In our gate valve a metal bellows keeps air away from the moving stem. This flange is the bellows' fixed lower end. It seals to the bonnet and lines the drive housing up with it.

Heights count from the bonnet's top face. The bonnet has a recess Ø49 mm, 3.5 mm deep, with a Ø25 mm hole for the Ø23 mm stem. In the recess floor an O-ring groove runs from Ø31.55 to Ø38.75 mm. The housing comes down on top. It has the same Ø49 mm, 1.96 mm deep, and above that a Ø42 mm bore. It must hold the flange down firmly.

The bellows has plies only 0.1 mm thick, Ø41 mm outside and Ø25 mm inside. It starts at -2 mm and stands in the housing's bore.

There is vacuum at 1.3e-9 mbar inside the bellows and air outside, and leakage must stay below 1e-8 mbar·l/s. Bakes reach 150 °C. We make 600 valves a year with one flange each.

I made this a shallow cup, turned from 304, which can be welded to the bellows and is clean in vacuum.

The floor is 1.5 mm thick, which puts the bellows at its height. Its flat underside covers the O-ring groove.

The rim is Ø48.9 mm outside and 5.5 mm high. It fills the bonnet's recess and stands 2 mm into the housing, so one diameter centres both. The two recesses are 5.46 mm deep together. The housing therefore meets the rim 0.04 mm early and clamps it metal to metal. Inside, the rim is Ø42 mm like the housing's bore, which leaves 0.5 mm round the bellows.

The weld to a 0.1 mm ply is the delicate place. A thick edge would draw off the heat and the ply would burn through first. An undercut, Ø27 mm and 1.1 mm deep, leaves a lip only 0.4 mm thick and 1 mm wide at the Ø25 mm hole. It stops 2.3 mm short of the O-ring groove. The rim's edges are chamfered 0.4 mm, so it enters both recesses easily.

The model, in CadQuery:

```python
"""Bellows flange. Its underside lies on z = 0, which is 3.5 mm below the bonnet's top face."""

import cadquery as cq

EDGE = 0.4
BASE_D = 48.9
BASE_T = 1.5
BASE_H = 5.5
STEM_HOLE = 25
HOUSING_BORE = 42
LIP_T, LIP_GROOVE = 0.4, 1  # thickness and width of the lip that the bellows is edge welded to

result = (
    cq.Workplane("XY")
    .circle(BASE_D / 2)
    .extrude(BASE_H)
    .faces(">Z")
    .workplane()
    .hole(HOUSING_BORE, BASE_H - BASE_T)
    .faces("<Z or >Z")
    .edges()
    .chamfer(EDGE)
    .faces("<Z")
    .workplane()
    .cboreHole(STEM_HOLE, STEM_HOLE + 2 * LIP_GROOVE, BASE_T - LIP_T)
)
```
